Where a 20 mm pivot shaft leaves the 3 mm aluminium wall of a robot's hull, something must carry it and stop it from turning or sliding. The wall has a 26 mm hole with three 5.5 mm holes round it on a 21 mm radius, reached by a driver from inside; the swinging wheel arm's bush begins 34 mm outside the wall. Wheel loads of 3,000 N act on the shaft 126 mm outside the wall and press this part sideways with up to 4.1 kN; it is exposed to spray, which must not enter the hull, and 400 are made a year.

Held only at the wall, the shaft would bend under 3,000 N x 126 mm = 378 N m. So the collar grows a sleeve that follows the shaft out to 33.8 mm, just 0.2 mm short of the bush, where it also stops the arm. As far as the thin wall resists tipping, this lowers the moment toward 277 N m; the rest stays with the shaft.

It is turned from 6061 bar with its bore reamed. A pilot of 25.8 mm sits in the wall's hole; it is 2.5 mm long, so it can't stand proud inside. Over its 2 mm of full diameter 4.1 kN press the sheet with 80 MPa, which the wall bears. The flange is 54 mm across and 8 mm thick, tapped for three M5 screws from inside, so no nuts are needed outside.

The sleeve's wall is 6 mm, enough for an M6 set screw that locks the shaft. Anodising protects it from spray. Metal on metal wouldn't keep spray out of the hull, though: water would creep under the flange, through the screws' threads and along the shaft, which needs play to slide in. So the flange is bedded in elastic sealant, which the screws squeeze to a thin film, as only 0.2 mm is free at the bush. The screws are set in thread locker. Once the shaft is in, a bead of the same sealant is laid round it inside the wall, across the pilot's end and onto the sheet; it also stops water that enters by the set screw. A knife must cut this bead before the shaft can be drawn.

CAD program (build123d, mm):

```python
"""Pivot collar, about the shaft's axis. z = 0 is the wall's outer face; z points out of the hull, and x up."""

import math
from functools import cache
from build123d import *

SHAFT_D = 20
COLLAR_L, COLLAR_R, COLLAR_FLANGE, COLLAR_SCREW_R, COLLAR_GRUB_Z, COLLAR_PILOT_D, COLLAR_PILOT_L = 33.8, 27, 8, 21, 22, 26, 2.5
LEAD_IN = 0.5
CUT = Mode.SUBTRACT


def level(z):
    return Plane.XY.offset(z)


def lengthwise(x):
    """Sketch in y and z; its normal points along x."""
    return Plane.YZ.offset(x)


def ring_of(radius, count, start=0):
    return [(radius * math.cos(a), radius * math.sin(a)) for a in (math.radians(start + 360 * k / count) for k in range(count))]


def outline(plane, corners):
    """A sketch from corners (u, v) or (u, v, radius)."""
    with BuildSketch() as sketch:
        Polygon(*[c[:2] for c in corners], align=None)
        for c in corners:
            if len(c) > 2 and c[2]:
                fillet(sketch.vertices().sort_by_distance((c[0], c[1], 0))[0], c[2])
    return plane * sketch.sketch


def rounds(plane, d, points, depth, mode=Mode.ADD):
    with BuildSketch(plane) as sketch:
        with Locations(*points):
            Circle(d / 2)
    extrude(sketch.sketch, amount=depth, dir=plane.z_dir, mode=mode)


def holes(plane, d, points, depth):
    rounds(plane, d, points, depth, CUT)


def seat(plane, d, length):
    """A through bore with a lead-in at both ends."""
    r = d / 2
    revolve(outline(Plane(plane.origin, plane.x_dir, -plane.y_dir), [(0, 0), (r + LEAD_IN, 0), (r, LEAD_IN), (r, length - LEAD_IN), (r + LEAD_IN, length), (0, length)]), Axis(plane.origin, plane.z_dir), mode=CUT)


def turned(profile, mode=Mode.ADD):
    """A profile of (radius, z) revolved about z."""
    revolve(outline(Plane.XZ, profile), Axis.Z, mode=mode)


COLLAR_HOLES = ring_of(COLLAR_SCREW_R, 3, 180)
COLLAR_OUTSIDE = [(COLLAR_PILOT_D / 2 - 0.6, -COLLAR_PILOT_L), (COLLAR_PILOT_D / 2 - 0.1, 0.5 - COLLAR_PILOT_L), (COLLAR_PILOT_D / 2 - 0.1, 0),
                  (COLLAR_R - 0.5, 0), (COLLAR_R, 0.5), (COLLAR_R, COLLAR_FLANGE), (16, COLLAR_FLANGE), (16, COLLAR_L - 0.5), (15.5, COLLAR_L)]


@cache
def make_pivot_collar():
    """Bedded on the wall in elastic sealant; a bead of it round the shaft, inside the wall, shuts the bore."""
    with BuildPart() as part:
        turned([(0, -COLLAR_PILOT_L), *COLLAR_OUTSIDE, (0, COLLAR_L)])
        seat(level(-COLLAR_PILOT_L), SHAFT_D, COLLAR_PILOT_L + COLLAR_L)
        holes(level(0), 5, COLLAR_HOLES, COLLAR_FLANGE)
        holes(lengthwise(0), 6, [(0, COLLAR_GRUB_Z)], -20)
    return part.part


result = make_pivot_collar()
```
